- The axle on which a robot's wrist pitches ±60° at the end of its forearm.
- Datum: y = 0 in the middle of the forearm.
- Wrist: two titanium plates, 5 thick, outer faces at y = ±85, each with a 20 mm hole. The pin must turn with them.
- The right plate has an M4 thread 15.5 from the pin's centre; its screw head is 7 across.
- Forearm: two greased bronze bushes, bore 20 and 20 long, from y = ±58 to ±78. Pressing them in closes the bore by about 0.03.
- Load: 11 kN across the pin at the ram's peak, shared by both sides.
- It has to come out sideways for service.
- Rain and washing reach its ends. 40 a year.

Each side carries 5.5 kN from a plate centred at y = 82.5 into a bush centred at 68. That bends the pin with 5.5 × 14.5 = 80 N m, or 80,000 / 774 = 103 MPa at 19.9 in diameter. Heat-treated 42CrMo4 has several times that in hand, and its hard surface suits the bushes, which see 5,500 / (20 × 20) = 14 MPa. Zinc plating protects the ends.

The pin is turned 0.1 under 20, so it still runs free after the bushes have closed.

A head 28 across and 3 thick stops it against the right plate, and a circlip holds the far end, 170.7 from the head. The 0.7 of play allows for the spread of a welded and bolted wrist.

A 7.2 mm notch in the head fits round the M4 screw's head. This makes the pin turn with the plates and wear the greased bushes, not the thin titanium. Remove screw and circlip, and it slides out.

The part in build123d (millimetres):

```python
"""Wrist pin. z = 0 is the right plate's outer face, at y = -85 in the brief; z points outward, along -y."""

import math
from build123d import *

X, Y, Z = Vector(1, 0, 0), Vector(0, 1, 0), Vector(0, 0, 1)
EDGE = -0.5
RUN = 0.06
PRESSED_RUN = 0.1  # a journal in a pressed bush, whose bore closes by 0.03
PIN_HEAD, PIN_HEAD_T, LOCK_NOTCH = {"Ram foot pin": 24, "Link eye pin": 34, "Forearm eye pin": 24, "Wrist ram pin": 28, "Wrist pin": 28, "Crank pin": 18}, 3, 7.2
LOCK_R = {name: d / 2 + 1.5 for name, d in PIN_HEAD.items()}  # here the head of an M4 screw stands in a notch of the pin's head
RAM_PIN = 16
WRIST_PIN = 20
WRIST_Y = 80
WRIST_T = 5


def at(x=0, y=0, z=0, way=Z, toward=None):
    """A place whose z axis points along way."""
    return Plane((x, y, z), x_dir=toward or (Y if abs(way.X) > 0.9 else X), z_dir=way).location


def outline(corners):
    """A face through corners (x, y), (x, y, radius) or (x, y, -chamfer)."""
    spots, edges, ends = [Vector(*c[:2]) for c in corners], [], []
    for k, (p, c) in enumerate(zip(spots, corners)):
        size = c[2] if len(c) > 2 else 0
        a, b = (spots[k - 1] - p).normalized(), (spots[(k + 1) % len(spots)] - p).normalized()
        half = math.radians(a.get_angle(b)) / 2
        reach = size / math.tan(half) if size > 0 else -size
        ends.append((p + a * reach, p + (a + b).normalized() * (size / math.sin(half) - size) if size > 0 else None, p + b * reach))
    for (start, crown, end), (following, _, _) in zip(ends, ends[1:] + ends[:1]):
        if (end - start).length > 1e-6:
            edges.append(Edge.make_line(start, end) if crown is None else Edge.make_three_point_arc(start, crown, end))
        if (following - end).length > 1e-6:
            edges.append(Edge.make_line(end, following))
    face = Face(Wire(edges))
    return face if face.normal_at().Z > 0 else outline(corners[::-1])


def section(corners):
    """Half the section of a turned piece, as (radius, z)."""
    return Plane.XZ * outline(corners)


def drill(d, depth, places):
    """Holes that go in against each place's z axis."""
    with Locations(*places):
        Cylinder(d / 2, depth, align=(Align.CENTER, Align.CENTER, Align.MAX), mode=Mode.SUBTRACT)


GROOVE = {8: (7.6, 0.8), 12: (11.5, 1), 16: (15.2, 1), 20: (19, 1.2), 24: (22.9, 1.2), 50: (47, 2)}  # DIN 471: groove, ring thickness
END_PLAY = {d: 0.2 if d < RAM_PIN else 0.7 for d in GROOVE}  # the large pins span welded and bolted forks


def headed_pin(d, grip, head_d, head_t, play=RUN):
    """The head stands on z = 0; a circlip's groove lies beyond the grip."""
    r, (groove, t) = (d - play) / 2, GROOVE[d]
    a, b = -grip - END_PLAY[d], -grip - END_PLAY[d] - t - 0.1
    end = math.floor(b - 1.2 - d / 16)
    with BuildPart() as part:
        revolve(section([(0, end), (r, end, EDGE), (r, b), (groove / 2, b), (groove / 2, a), (r, a), (r, 0), (head_d / 2, 0), (head_d / 2, head_t, EDGE), (0, head_t)]))
    return part.part


name = "Wrist pin"
d = WRIST_PIN
grip = 2 * (WRIST_Y + WRIST_T)
play = PRESSED_RUN

with BuildPart() as part:
    add(headed_pin(d, grip, PIN_HEAD[name], PIN_HEAD_T, play))
    drill(LOCK_NOTCH, PIN_HEAD_T, [at(LOCK_R[name], 0, PIN_HEAD_T)])

result = part.part
```
